The throttle servo of a mower's engine needs a holder on the vibrating deck, with its mounting face 97 mm above the deck plate. The servo's body is 40 × 20 mm and drops through that face; its two M4 screws are 52 mm apart, in line with the body's long side, and can only be reached from above. A 30 mm high cross tube runs along the deck parallel to that long side, its face 32 mm behind the servo's centre; the servo pulls its wire with up to 42 N, mostly square to the tube and 17 mm above the mounting face, outdoors, and 300 holders are needed a year.

The cross tube is the stiffest thing nearby, so I stand the holder against it. One sheet of 2 mm DC01, laser-cut and bent once, makes a 76 × 52 mm shelf and a leg 97 mm high. The leg is welded to the deck and to the tube, which shortens its free height to 67 mm.

The wire's pull bends the leg just above the tube: 42 N × 84 mm = 3.5 N m on a section of 76 × 2 mm gives 70 MPa. That is why the leg keeps the shelf's full width.

The opening is 41 × 21 mm, half a millimetre clear all round. Nobody can hold a nut under the shelf, so the two screw holes are 5.4 mm, for M4 clinch nuts pressed in from below. Their centres lie only 5.5 mm from the opening's edge, though, where such nuts want about 7 mm: pressed in freely, they would bulge that edge towards the servo. Even an opening as tight as the servo's body would leave them only 6 mm, so I keep the clearance and hold the edge instead: a steel block of 40.9 × 20.9 mm, its corners rounded by 1.5 mm to clear the opening's, fills it while they go in. The edge can then give by 0.1 mm at most, out of the servo's half millimetre.

Bare DC01 rusts outdoors, so the holder is painted with the deck after welding, with the nuts' threads plugged.

The model, in CadQuery:

```python
"""Servo bracket. The origin is the servo's centre on the mounting face, Z up; the deck plate lies at Z = -97 and the cross tube's face at Y = -32.
DECK_TOP, RIB_Y, SERVO_AT and SERVO_Z are places on the whole mower; only their differences count here."""

import cadquery as cq

SIDES = (1, -1)  # right, left
SMALL_CLINCH = 5.4
SHEET = 2

DECK_TOP = 130
RIB = 30
RIB_Y = (330, 538)
SERVO_AT = (-90, 585)
SERVO_Z = 227
SERVO_EARS = 52

back = SERVO_AT[1] - RIB_Y[1] - RIB / 2
depth = SERVO_Z - DECK_TOP

# the bent sheet, seen from the side
bracket = (
    cq.Workplane("YZ")
    .polyline([
        (20, 0),
        (-back, 0),
        (-back, -depth),
        (-back + SHEET, -depth),
        (-back + SHEET, -SHEET),
        (20, -SHEET),
    ])
    .close()
    .extrude(38, both=True)
)
bracket = bracket.edges(cq.selectors.NearestToPointSelector((0, -back, 0))).fillet(2 * SHEET)
bracket = bracket.edges(cq.selectors.NearestToPointSelector((0, -back + SHEET, -SHEET))).fillet(SHEET)

opening = cq.Workplane("XY").rect(41, 21).extrude(-SHEET).edges("|Z").fillet(1)
bracket = bracket.cut(opening)

# a steel block fills the opening while the nuts are pressed in
holes = (
    cq.Workplane("XY")
    .pushPoints([(s * SERVO_EARS / 2, 0) for s in SIDES])
    .circle(SMALL_CLINCH / 2)
    .extrude(-SHEET)
)
result = bracket.cut(holes)
```
